This adapter joins a servo motor to a robot joint, at two joints per arm, 6,000 a year. Take the motor's face as zero. The motor is 60 mm square, with a 50 mm pilot 3 mm high and four 5.5 mm holes on a 70 mm circle, at 45° to its sides. A 32 mm hub turns on its shaft from 10 mm out. The joint's housing has a 63 mm bore, at least 7 mm deep, and four M4 threads on an 82 mm circle, turned 22.5° from the motor's axes. Its screws go in from the motor's side. The housing's face should lie 8 mm from the motor's. Beyond it is a greased reducer, and no grease may reach any screw hole. Motor torque stays below 3 N m.

Pilot, bore and seals are all round and must share one axis, or the reducer's cam runs out. I turn the piece from 6061, with spigot, bore and spigot groove in one chucking. It is a disc 92 mm across and 8 thick, with a 5.5 mm spigot that stays clear of the bottom of a 7 mm bore.

The motor's screws go into M5 threads through the full 8 mm. The four M4 holes fall beside the motor's square body, so their heads can be reached with the motor in place.

Two 1.5 mm O-rings hold the grease. One lies in a face groove between the motor's pilot and its screws, the other round the spigot. Both grooves leave 1.15 mm, which squeezes the cord by 23 %.

The model, in FreeCAD:

```python
"""Motor flange. The motor seats on z = 0"""

import math
import FreeCAD as App
import Part
from FreeCAD import Vector


def polar(r, angle):
    return r * math.cos(math.radians(angle)), r * math.sin(math.radians(angle))


def bolt_circle(d, count, first=0.0):
    return [polar(d / 2, first + 360 * k / count) for k in range(count)]


CLEAR = {3: 3.4, 4: 4.5, 5: 5.5, 6: 6.6}
PILOT_PLAY = 0.04
LEAD_IN = 0.5
SEAL_GROOVE_W = 2.1
SEAL_GROOVE_H = 1.15
ARM_MOTOR = {"pcd": 70, "screw": 5, "screws": 4, "pilot": 50}
ADAPTER_D, ADAPTER_T, ADAPTER_PILOT, ADAPTER_PILOT_H = 92, 8, 63, 5.5
MOTOR_SEAL = 53
SPIGOT_GROOVE_Z = 9.5
ADAPTER_SCREWS = bolt_circle(82, 4, 22.5)


def motor_screws(motor):
    return bolt_circle(motor["pcd"], motor["screws"], 45)


ADAPTER_HOLES = [
    ("motor", motor_screws(ARM_MOTOR), ARM_MOTOR["screw"]),
    ("mounting", ADAPTER_SCREWS, CLEAR[4]),
]


def drum(d, z0, z1, at=((0, 0),)):
    """A round boss or bore between two heights, at each point."""
    return [Part.makeCylinder(d / 2, abs(z1 - z0), Vector(x, y, min(z0, z1))) for x, y in at]


def drill(shape, table):
    for name, at, d in table:
        shape = shape.cut(drum(d, 0, ADAPTER_T, at))
    return shape


def half_section(*corners):
    """The face for a revolve about z, from corners given as diameter and height."""
    points = [Vector(d / 2, 0, z) for d, z in corners]
    return Part.Face(Part.makePolygon(points + points[:1]))


def ring(outside, bore, height):
    return drum(outside, 0, height)[0].cut(drum(bore, 0, height))


def seal_groove(bore):
    return ring(bore + 2 * SEAL_GROOVE_W, bore, SEAL_GROOVE_H)


pilot = ARM_MOTOR["pilot"]
spigot, top, lead = ADAPTER_PILOT - PILOT_PLAY, ADAPTER_T + ADAPTER_PILOT_H, 2 * LEAD_IN
root, land = ADAPTER_PILOT - 2 * SEAL_GROOVE_H, SPIGOT_GROOVE_Z + SEAL_GROOVE_W
section = half_section((pilot + lead, 0), (ADAPTER_D, 0), (ADAPTER_D, ADAPTER_T), (spigot, ADAPTER_T),
                       (spigot, SPIGOT_GROOVE_Z), (root, SPIGOT_GROOVE_Z), (root, land), (spigot, land),
                       (spigot, top - LEAD_IN), (spigot - lead, top), (pilot, top), (pilot, LEAD_IN))
flange = section.revolve(Vector(0, 0, 0), Vector(0, 0, 1), 360)
flange = flange.cut(seal_groove(MOTOR_SEAL))
flange = drill(flange, ADAPTER_HOLES)

result = flange
Part.show(result)
```
